- Vacuum vessel in which one 300 mm wafer is etched. Six go in a system that may weigh 8,300 kg; 360 a year.
- Datum: chamber axis, at the underside.
- Below: pump port of 250 on the axis, centred by a valve spigot 319.8 across and 3 high. Four M12 screws hang valve and pump. The vessel stands on a steel deck 19 thick; three M10 screws come up through it.
- Front: a chuck 372 across and 200 high, its underside at 97, slides in on an arm. Its door seals 325 from the axis.
- Rear: wafer slit 336 x 50, middle at 307. The gate's face is 430 from the axis, with M10 screws at ±205 and ±50.
- Top, at 427: the lid. A liner 516 across hangs inside by a flange 544 across and 8.1 thick, which stands 0.1 proud for the lid to press on.
- Air presses the lid with 25 kN and the door with 10 kN.
- 1 to 100 mTorr; chlorine, hydrogen bromide, sulphur hexafluoride, oxygen plasma. A ring heater, 8.5 square on a mean diameter of 540, warms the walls from below.

Four large openings have to seal on one vessel, so it is milled from a single billet, which leaves no welds to leak. The metal comes to about 69 dm³: 186 kg in aluminium, but 545 kg in stainless steel, six times over. Hard anodising protects it from the halogens.

The 520 mm bore leaves 35 mm of wall at the back. The lid's seal groove needs that: it reaches 287 mm from the axis, and 8 mm remain outside it.

The door opening, 384 x 219, passes the chuck with 6 mm at each side. Its O-ring lies in a dovetail, so it stays in the upright face when the door is off.

The slit is 348 wide. Its corners have a radius of 8 for the first 100 mm and 21 behind that, because the cutter must reach some 240 mm through the neck. Those corners cut into the 336 x 50 opening; a wafer at mid-height passes clear of them.

The liner's seat is 546 across, which gives the flange 1 mm all round to grow.

The model, in CadQuery:

```python
"""Chamber body. The origin is on the floor, on the chamber's axis, 803 below the underside; the front is toward -y."""

import math
import cadquery as cq


def both(half, middle=0):
    return middle - half, middle + half


PLATE_19 = 19.05
GROOVE_D = 3.8
CLEAR = {4: 4.5, 5: 5.5, 6: 6.6, 8: 9, 10: 11, 12: 13.5, 16: 17.5, 24: 26}
SLIT_W, SLIT_H = 336, 50  # slit 300
FACET_R = 800
CHAMBER_R = 1290
SLIT_Z = 1110
DECK_TOP = 803
DECK_Z = (DECK_TOP - PLATE_19, DECK_TOP)
BODY_X, BODY_Y, BODY_Z = both(300), (-325, 295), (DECK_TOP, 1230)
BORE_D, BORE_FLOOR, PUMP_BORE = 520, 845, 250
LID_SEAL_D = 565
CHAMBER_SCREWS = [(-265, -225), (265, -225), (0, 225)]
GATE_T = 60
GATE_X = both(220)
SNOUT_Y = CHAMBER_R - FACET_R - GATE_T
NECK_H = 80
SLIT_MOUTH = 100
SLIT_FLANGE_H = 130
SLIT_FLANGE_T = 18
SLIT_BOLTS, SLIT_SCREW = [(x, z) for x in both(205) for z in both(50)], 10  # in class 12.9 they yield at 54 kN m about the pump's axis
DOOR_Y = (-350, BODY_Y[0])
DOOR_OPENING = (both(192), (893, 1112), 16)
PORT_PILOT = (320, 3)
SERVICE_RAILS = [(x, 1005) for x in both(268)]
DOOR_SEAL = (both(203), (884, 1123), 30)
DOOR_SCREWS = [(x, z) for x in both(224) for z in (885, 1125)]
VIEW_PORT = (0, 1150)
GAUGE_PORT = (-175, 1020)
GAUGE_WELL, GAUGE_BORE = (BODY_X[0] + 30, *GAUGE_PORT), 12
GAUGE_R = math.hypot(GAUGE_WELL[0], GAUGE_WELL[1])
GAUGE_RISE = GAUGE_R - BORE_D / 2
GAUGE_TAP = cq.Plane(origin=GAUGE_WELL, normal=(-GAUGE_WELL[0] / GAUGE_R, -GAUGE_WELL[1] / GAUGE_R, 1))  # it rises to the room above the liner's screen
SPARE_PORT, SPARE_PORT_D = (BODY_X[1] + 10, 93, 1134), 146
ROUGHING_PORT, ROUGHING_SEAT = (110, BODY_Y[1], 875), 18
EYE_BOLTS = [(x, y) for x in both(250) for y in both(250)]
HEATER_RING = 540
HEATER_D = 8.5
LINER_FLANGE_D = 544
LINER_FLANGE_T = 8
LINER_PLAY = 1
LINER_KEYS, LINER_KEY_R, LINER_KEY_W = (0, 135, 225), 266, 40  # radial keys centre it, and it goes in one way only
VALVE_Z = (677, 757)
VALVE_SCREWS = [(-180, 160), (180, 160), (206, -48), (-206, -140)]  # round the bore, clear of the plate that swings in the valve
SPECTROMETER_SCREWS = [(y, 1092) for y in (-100, 90)]
HELIUM_SCREWS = [(y, 1035) for y in both(55)]


def block(xs, ys, zs):
    return cq.Workplane("XY", origin=(xs[0], ys[0], zs[0])).box(
        xs[1] - xs[0], ys[1] - ys[0], zs[1] - zs[0], centered=False
    )


def pins(plane, origin, points, d, depth):
    """Cylinders at the points of a plane, for the holes and the spare port's boss."""
    return cq.Workplane(plane, origin=origin).pushPoints(points).circle(d / 2).extrude(depth)


def turned(*profile):
    return cq.Workplane("XZ").polyline(profile).close().revolve(360, (0, 0, 0), (0, 1, 0))


def arc_slot(radius, start, end, width, centre):
    """A slot in the vessel's front face, with round ends, along an arc about the centre."""
    def spot(r, angle, past=0):
        a = math.radians(angle)
        return (centre[0] + r * math.cos(a) - past * math.sin(a), centre[1] + r * math.sin(a) + past * math.cos(a))

    inner, outer, middle = radius - width / 2, radius + width / 2, (start + end) / 2
    return (
        cq.Workplane("XZ", origin=(0, BODY_Y[0] + GROOVE_D, 0))
        .moveTo(*spot(outer, start))
        .threePointArc(spot(outer, middle), spot(outer, end))
        .threePointArc(spot(radius, end, width / 2), spot(inner, end))
        .threePointArc(spot(inner, middle), spot(inner, start))
        .threePointArc(spot(radius, start, -width / 2), spot(outer, start))
        .close()
        .extrude(GROOVE_D)
    )


def dovetail(middle, face, into=-1):
    """The section of a groove that keeps its O-ring."""
    floor = face + into * GROOVE_D
    return [(middle - 2.2, face), (middle - 4.4, floor), (middle + 4.4, floor), (middle + 2.2, face)]


def chamber_bore():
    """The turned inside, from the pump port's pilot up to the liner's ledge."""
    (floor, top), pilot = BODY_Z, PORT_PILOT[0] / 2
    step, ledge = floor + PORT_PILOT[1] + 0.5, top - LINER_FLANGE_T
    return turned(
        (0, floor), (pilot + 1, floor), (pilot, floor + 1), (pilot, step),
        (PUMP_BORE / 2, step), (PUMP_BORE / 2, BORE_FLOOR - 8), (PUMP_BORE / 2 + 8, BORE_FLOOR),
        (BORE_D / 2, BORE_FLOOR), (BORE_D / 2, ledge - 2), (BORE_D / 2 + 1, ledge), (0, ledge),
    )


def liner_seat():
    """A disc with a notch at each of the liner's keys."""
    r, zs = LINER_FLANGE_D / 2 + LINER_PLAY, (BODY_Z[1] - LINER_FLANGE_T, BODY_Z[1])
    seat = cq.Workplane("XY", origin=(0, 0, zs[0])).circle(r).extrude(LINER_FLANGE_T)
    key = block((LINER_KEY_R, 2 * r), both(LINER_KEY_W / 2), zs).edges("|Z").fillet(2.5)
    for angle in LINER_KEYS:
        seat = seat.cut(key.rotate((0, 0, 0), (0, 0, 1), angle))
    return (
        seat.edges("|Z")
        .filter(lambda e: math.hypot(e.Center().x, e.Center().y) > r - 0.01)
        .fillet(2.5)
    )


# Body, slit neck and flange, and the spare port's boss
body = (
    block(BODY_X, BODY_Y, BODY_Z).edges("|Z").fillet(10)
    .union(block(GATE_X, (BODY_Y[1], SNOUT_Y), both(NECK_H / 2, SLIT_Z)))
    .union(block(GATE_X, (SNOUT_Y - SLIT_FLANGE_T, SNOUT_Y), both(SLIT_FLANGE_H / 2, SLIT_Z)))
    # It is left blind until a further sensor is fitted.
    .union(pins("YZ", (BODY_X[1], 0, 0), [SPARE_PORT[1:]], SPARE_PORT_D, SPARE_PORT[0] - BODY_X[1]))
)

# Bore, liner seat, lid seal and heater groove
body = (
    body.cut(chamber_bore())
    .cut(liner_seat())
    .cut(turned(*dovetail(LID_SEAL_D / 2, BODY_Z[1])))
)
# The heater is bedded in heat transfer cement.
heater_in, heater_out = both(HEATER_D + 0.6, HEATER_RING)
body = body.cut(
    cq.Workplane("XY", origin=(0, 0, DECK_TOP))
    .circle(heater_out / 2)
    .circle(heater_in / 2)
    .extrude(HEATER_D)
)

# Slit 300, with room at its ends for the cutter's radius
slit_x, slit_z = both(SLIT_W / 2 + 6), both(SLIT_H / 2, SLIT_Z)
body = (
    body.cut(block(slit_x, (0, SNOUT_Y), slit_z).edges("|Y").fillet(21))
    .cut(block(slit_x, (SNOUT_Y - SLIT_MOUTH, SNOUT_Y), slit_z).edges("|Y").fillet(8))
)

# Door opening
door_x, door_z, door_r = DOOR_OPENING
body = body.cut(block(door_x, (BODY_Y[0], 0), door_z).edges("|Y").fillet(door_r))  # the chuck goes in here

# The door seal's four dovetails, and the wider corners in which the cutter goes down
(left, right), (low, top), r = DOOR_SEAL
centres = [(right - r, top - r), (left + r, top - r), (left + r, low + r), (right - r, low + r)]
for k, centre in enumerate(centres):
    body = body.cut(arc_slot(r, 90 * k, 90 * k + 90, 9, centre))
for height in (low, top):
    section = [(y, z) for z, y in dovetail(height, BODY_Y[0], 1)]
    body = body.cut(
        cq.Workplane("YZ", origin=(left + r, 0, 0)).polyline(section).close().extrude(right - left - 2 * r)
    )
for x in (left, right):
    body = body.cut(
        cq.Workplane("XY", origin=(0, 0, low + r))
        .polyline(dovetail(x, BODY_Y[0], 1))
        .close()
        .extrude(top - low - 2 * r)
    )

# Screw holes
body = (
    body.cut(pins("XZ", (0, BODY_Y[0], 0), SERVICE_RAILS, 16, -40))
    .cut(pins("XZ", (0, SNOUT_Y - SLIT_FLANGE_T, SLIT_Z), SLIT_BOLTS, CLEAR[SLIT_SCREW], -SLIT_FLANGE_T))
    .cut(pins("XY", (0, 0, DECK_Z[0]), CHAMBER_SCREWS, 10, 42))
    .cut(pins("XY", (0, 0, VALVE_Z[0]), VALVE_SCREWS, 12, 156))
    .cut(pins("XZ", (0, DOOR_Y[0] + 11, 0), DOOR_SCREWS, 10, -38))
    .cut(pins("XY", (0, 0, BODY_Z[1]), EYE_BOLTS, 12, -30))
    .cut(pins("YZ", (BODY_X[0] - 3, 0, 0), SPECTROMETER_SCREWS + HELIUM_SCREWS, 6, 21))
    .cut(cq.Workplane("YZ", origin=SPARE_PORT).polarArray(62, 0, 360, 6).circle(3).extrude(-21))
)

# View port, gauge port and roughing port
body = (
    body.cut(pins("YZ", (BODY_X[0], 0, 0), [VIEW_PORT], 20, 50))
    .cut(pins("YZ", (BODY_X[0], 0, 0), [GAUGE_PORT], 16, 18))
    .cut(pins("YZ", (BODY_X[0], 0, 0), [GAUGE_PORT], GAUGE_BORE, 44))
    .cut(
        cq.Workplane(GAUGE_TAP)
        .circle((GAUGE_BORE - 2) / 2)
        .extrude(GAUGE_RISE * math.sqrt(2) + GAUGE_BORE)
    )
    .cut(pins("XZ", ROUGHING_PORT, [(0, 0)], 30, ROUGHING_SEAT))
    # narrow, to keep the plasma out of the line
    .cut(pins("XZ", ROUGHING_PORT, [(0, 0)], 6, 80))
    .cut(cq.Workplane("XZ", origin=ROUGHING_PORT).polarArray(9, 0, 360, 6).circle(3).extrude(80))
)

result = body
```
